- Presses a workpiece endwise against a locating ring while both turn at 4,000 rpm.
- Datum: the spindle's nose face. The clamping face must move from 81 mm ahead of it to 123 mm.
- Guide: a bronze bush, 38 mm bore, at 4 to 49 mm, with a wiper at 52 to 59 mm. The bush should stay covered over the whole stroke.
- Behind the nose is a bore 40 mm wide and 42 mm deep, into which the pusher may draw back.
- A drawbar drives it from behind: M16 x 1.5, 26 mm engaged, 19.8 mm shoulder.
- It must come off from the front, by a long 10 mm hexagon key through the ring's 36 mm bore.
- A boring tool up to 30 mm in diameter runs out past the work into it, with coolant and chips.
- Push: 7.0 kN at most.
- Annual quantity: 40.

Every workpiece rubs on this face and chips reach its guide, so the pusher is 16MnCr5, case hardened and ground. The thread is kept out of the case, because a hard thread would be brittle.

It is 120 mm long. Fully forward, its rear end is still 1 mm behind the bush; fully back, it stops 3 mm short of the bottom of the nose bore. The diameter is 37.96 mm, a sliding fit in the 38 mm bush.

The face is a ring round a recess 31 mm wide and 4 mm deep, where a 30 mm tool can run out without touching. Inside its broken edges it has 269 mm², so the work sees 7,000 / 269 = 26 MPa.

A 13 mm hole goes on from the recess, and at its bottom a 10 mm hexagon socket reaches 34 mm from the face. Chips would pack in there, so a 12.5 mm cross hole lets them out sideways. The body is turned, and the socket broached over a 10.2 mm pilot hole.

CAD program (FreeCAD, mm):

```python
"""Pusher. z = 0 on the drawbar's shoulder."""

import math
import FreeCAD as App
import Part
from FreeCAD import Vector

EDGE = 0.5  # broken edge
LEAD = 1  # lead-in
SLIP = 0.04  # play of spigots and sliding fits, off the shaft
FINE = 1.5  # pitch of the turned threads
DRILL_POINT = 118
TAP_PAST, TAP_ROOM = 2, 3  # pitches by which a thread goes past its screw, and the drill past the thread
PUSHER_D = 38
PUSHER_L = 120
PUSHER_RECESS_D = 31
PUSHER_RECESS_L = 4
TOMMY_D, TOMMY_Z, PUSHER_HOLE_D, PUSHER_HOLE_L = 12.5, 107.5, 13, 22
PUSHER_SOCKET, PUSHER_SOCKET_L, PUSHER_PILOT_D, PUSHER_PILOT_L = 10, 34, 10.2, 39  # from the face; a long hexagon key reaches it through the ring
DRAWBAR_THREAD = 16
DRAWBAR_ENGAGED = 26


def edges_at(shape, z):
    """The edges centred at a height."""
    return [e for e in shape.Edges if abs(e.CenterOfMass.z - z) < 1e-4]


def drilled(d, depth):
    """A blind hole down from z = 0, with the drill's point."""
    point = d / 2 / math.tan(math.radians(DRILL_POINT / 2))
    hole = Part.makeCylinder(d / 2, depth, Vector(0, 0, -depth))
    return hole.fuse(Part.makeCone(0, d / 2, point, Vector(0, 0, -depth - point)))


def tap_drill(d, pitch):
    return round(d - pitch, 1)


def tapped(d, engaged, pitch):
    """A blind tapped hole down from z = 0."""
    depth = engaged + TAP_PAST * pitch
    hole = Part.makeCylinder(d / 2, depth, Vector(0, 0, -depth))
    drill = drilled(tap_drill(d, pitch), engaged + (TAP_PAST + TAP_ROOM) * pitch)
    return hole.fuse(drill).removeSplitter()


def hexagon(across_flats, z):
    r = across_flats / 2 / math.cos(math.radians(30))
    corners = [Vector(r * math.cos(math.radians(a)), r * math.sin(math.radians(a)), z) for a in range(0, 360, 60)]
    return Part.Face(Part.makePolygon(corners + corners[:1]))


floor = PUSHER_L - PUSHER_RECESS_L
pusher = Part.makeCylinder((PUSHER_D - SLIP) / 2, PUSHER_L)
pusher = pusher.cut(Part.makeCylinder(PUSHER_RECESS_D / 2, PUSHER_RECESS_L, Vector(0, 0, floor)))
pusher = pusher.makeChamfer(LEAD, edges_at(pusher, 0))
pusher = pusher.makeChamfer(EDGE, edges_at(pusher, PUSHER_L))
pusher = pusher.makeFillet(EDGE, edges_at(pusher, floor))

thread = tapped(DRAWBAR_THREAD, DRAWBAR_ENGAGED, FINE)
pusher = pusher.cut(thread.rotated(Vector(0, 0, 0), Vector(1, 0, 0), 180))

# room for the tool to run out, and under it the socket that screws the pusher on and off
top = Vector(0, 0, PUSHER_L)
pusher = pusher.cut(drilled(PUSHER_HOLE_D, PUSHER_HOLE_L).translated(top))
pusher = pusher.cut(drilled(PUSHER_PILOT_D, PUSHER_PILOT_L).translated(top))
pusher = pusher.cut(hexagon(PUSHER_SOCKET, PUSHER_L - PUSHER_SOCKET_L).extrude(Vector(0, 0, PUSHER_SOCKET_L)))

# lets the chips out
pusher = pusher.cut(Part.makeCylinder(TOMMY_D / 2, 2 * PUSHER_D, Vector(0, -PUSHER_D, TOMMY_Z), Vector(0, 1, 0)))

result = pusher.removeSplitter()
Part.show(result)
```
